Between a drive and the machine's shaft sits a jaw coupling. I need its elastic element, 3,000 a year, plus spares that a fitter can push in by hand.

Both hubs are 30 mm across, with body faces 13 mm apart; take the middle between them as datum. Each hub has two opposite jaws, 44° wide with radial flanks, reaching 11.5 mm from its face. The jaws start at 16.5 mm diameter and run out to 30. The hubs stand a quarter turn apart, so four gaps of 46° remain.

The element carries 4.3 N m at peak in both directions and must have no play when new. It should absorb small misalignments and keep the hubs at their distance. Oil mist and paper dust are normal. The jaws' flanks have 0.8 mm lead-ins.

Polyurethane stands oil and wear and is firm enough for the load, so the spider is moulded in TPU. Four lobes fill the four gaps, and two of them work in each direction. At a mean radius of 11.6 mm each takes 4.3 / (2 × 0.0116) = 185 N, roughly 4 MPa on its flank.

To remove play, a lobe is 47° wide at the middle, 1° more than its gap, or 0.2 mm at that radius. The flanks fall away by 1.5° towards both ends, where the lobe is slightly narrower than the gap. With 0.8 mm chamfers it therefore starts by hand and still grips.

The body is 10 mm thick. Four pips on each face, 1.5 mm high, make up the 13 mm between the hubs and touch them only at small spots. The 15.5 mm core clears the jaws' inside, and an 8 mm hole runs through it.

The spider is the same on both sides, so the mould parts in the middle.

CAD program (FreeCAD, mm):

```python
"""Spider. Four lobes, slightly crowned and a little wider than the room between the jaws."""

import math
import FreeCAD as App
import Part
from FreeCAD import Vector

HUB_D = 30
JAW_ARC = 44
JAW_LEAD = 0.8
SPIDER_L, SPIDER_CORE, SPIDER_HOLE, SPIDER_PIP, SPIDER_GRIP = 10, 15.5, 8, (3.8, 1.5), 1  # the pips keep the hubs 13 apart
ROUND = 1.3
TAPER = math.radians(1.5)
Z = Vector(0, 0, 1)


def polar(radius, degrees):
    return Vector(radius * math.cos(math.radians(degrees)), radius * math.sin(math.radians(degrees)), 0)


half = (90 - JAW_ARC + SPIDER_GRIP) / 2
lean = math.degrees(math.asin(ROUND / (HUB_D / 2 - ROUND)))

# height above the middle plane, and how far the outline is drawn in there
lead_z = SPIDER_L / 2 - JAW_LEAD * math.cos(TAPER)
levels = [
    (0, 0),
    (lead_z, lead_z * math.tan(TAPER)),
    (SPIDER_L / 2, SPIDER_L / 2 * math.tan(TAPER) + JAW_LEAD),
]


def lobe(middle, root):
    """Arcs (centre, radius, growth, start, end) and flats (inner end, outer end, way in) of a lobe."""
    arcs = [(Vector(), HUB_D / 2, -1, middle - half + lean, middle + half - lean)]
    flats = []
    for edge, way in ((middle - half, 1), (middle + half, -1)):
        centre = polar(HUB_D / 2 - ROUND, edge + way * lean)
        inward = polar(1, edge + way * 90)
        start, end = sorted((edge - way * 90, edge + way * lean))
        arcs.append((centre, ROUND, -1, start, end))
        flats.append((polar(root, edge), centre - inward * ROUND, inward))
    return arcs, flats


def outline(arcs, flats, z, inset, closing=False):
    """The closed outline at height z, drawn in by inset."""
    up = Vector(0, 0, z)
    edges = [Part.makeCircle(r + grow * inset, c + up, Z, start, end)
             for c, r, grow, start, end in arcs if r + grow * inset > 0]
    edges += [Part.makeLine(p + n * inset + up, q + n * inset + up) for p, q, n in flats]
    if closing:
        ends = [p + n * inset + up for p, q, n in flats]
        edges.append(Part.makeLine(ends[0], ends[1]))
    return Part.Wire(Part.sortEdges(edges)[0])


# upper half: the inner corners between lobes and core open out as small cones
arcs, flats = [], []
for middle in range(45, 360, 90):
    lobe_arcs, lobe_flats = lobe(middle, SPIDER_CORE / 2)
    arcs += lobe_arcs
    flats += lobe_flats
    arcs.append((Vector(), SPIDER_CORE / 2, -1, middle + half, middle + 90 - half))
    for edge, way in ((middle - half, 1), (middle + half, -1)):
        start, end = sorted((edge + way * 90, edge + way * 180))
        arcs.append((polar(SPIDER_CORE / 2, edge), 0, 1, start, end))

faces = []
for (z0, in0), (z1, in1) in zip(levels, levels[1:]):
    up0, up1 = Vector(0, 0, z0), Vector(0, 0, z1)
    for c, r, grow, start, end in arcs:
        out = polar(1, start)
        line = Part.makeLine(c + out * (r + grow * in0) + up0, c + out * (r + grow * in1) + up1)
        faces.append(line.revolve(c, Z, end - start))
    for p, q, n in flats:
        a, b = p + n * in0 + up0, q + n * in0 + up0
        c, d = q + n * in1 + up1, p + n * in1 + up1
        faces.append(Part.Face(Part.makePolygon([a, b, c, d, a])))
for z, inset in (levels[0], levels[-1]):
    faces.append(Part.Face(outline(arcs, flats, z, inset)))
shell = Part.Compound(faces)
shell.sewShape()
upper = Part.makeSolid(shell.Shells[0])

# lower half: the inner corners stay sharp
pieces = []
for (z0, in0), (z1, in1) in zip(levels, levels[1:]):
    core = Part.makeCone(SPIDER_CORE / 2 - in0, SPIDER_CORE / 2 - in1, z1 - z0, Vector(0, 0, -z0), Vector(0, 0, -1))
    pieces.append(core.rotated(Vector(), Z, 45))
for middle in range(45, 360, 90):
    lobe_arcs, lobe_flats = lobe(middle, SPIDER_CORE / 3)
    sections = [outline(lobe_arcs, lobe_flats, -z, inset, closing=True) for z, inset in levels]
    pieces.append(Part.makeLoft(sections, True, True))
lower = pieces[0].multiFuse(pieces[1:]).removeSplitter()

spider = upper.fuse(lower).removeSplitter()

for way in (1, -1):
    axis = Vector(0, 0, way)
    spider = spider.cut(Part.makeCone(SPIDER_HOLE / 2, SPIDER_HOLE / 2 + 0.15, SPIDER_L / 2, Vector(), axis))
    pips = [
        Part.makeCone(SPIDER_PIP[0] / 2, SPIDER_PIP[0] / 2 - 0.3, SPIDER_PIP[1],
                      polar(HUB_D / 2 - 3.3, a) + axis * (SPIDER_L / 2), axis)
        for a in range(45, 360, 90)
    ]
    spider = spider.multiFuse(pips)

result = spider.removeSplitter()
Part.show(result)
```
